In a shaking drive, each upright shaft runs in two ball bearings pressed into one bore. This part holds the lower bearing's outer ring at its distance from a circlip.
- Bore: 25.985 mm. The part goes in from below, after the circlip.
- Lower bearing: 26 mm outside, 8 mm wide, its top face 8 mm above the bore's mouth. Only its outer ring may be touched; the inner ring is 15.1 mm across.
- Circlip: underside 16.8 mm above the mouth.
- A 10 mm shaft turns inside.
- Load: 220 N of steady bearing preload, pushing upward.
- 4,500 a year.

The height follows from the two faces: 16.8 − 8 = 8.8 mm. What remains to choose is the ring's section and its material.

An outside diameter of 25.8 mm drops into the bore with almost 0.2 mm to spare, so it needs no pressing and leaves the seat unmarked. The 22 mm bore keeps well away from the inner ring and shaft. It leaves a wall of 1.9 mm, or 143 mm² of end face, and 220 N presses on that with only 1.5 MPa.

Aluminium is therefore strong enough. The ring is turned from tube that already has the 22 mm bore, then parted off and faced, so its ends are parallel and the bearing sits square.

CAD program (CadQuery, mm):

```python
"""Spacer. Its lower end is at z = 0, which is 8 mm above the bore's mouth."""

import cadquery as cq

SPACER_D = 25.8
SPACER_H = 8.8
LEDGE_D = 22

result = (
    cq.Workplane("XY")
    .circle(SPACER_D / 2)
    .circle(LEDGE_D / 2)
    .extrude(SPACER_H)
)
```
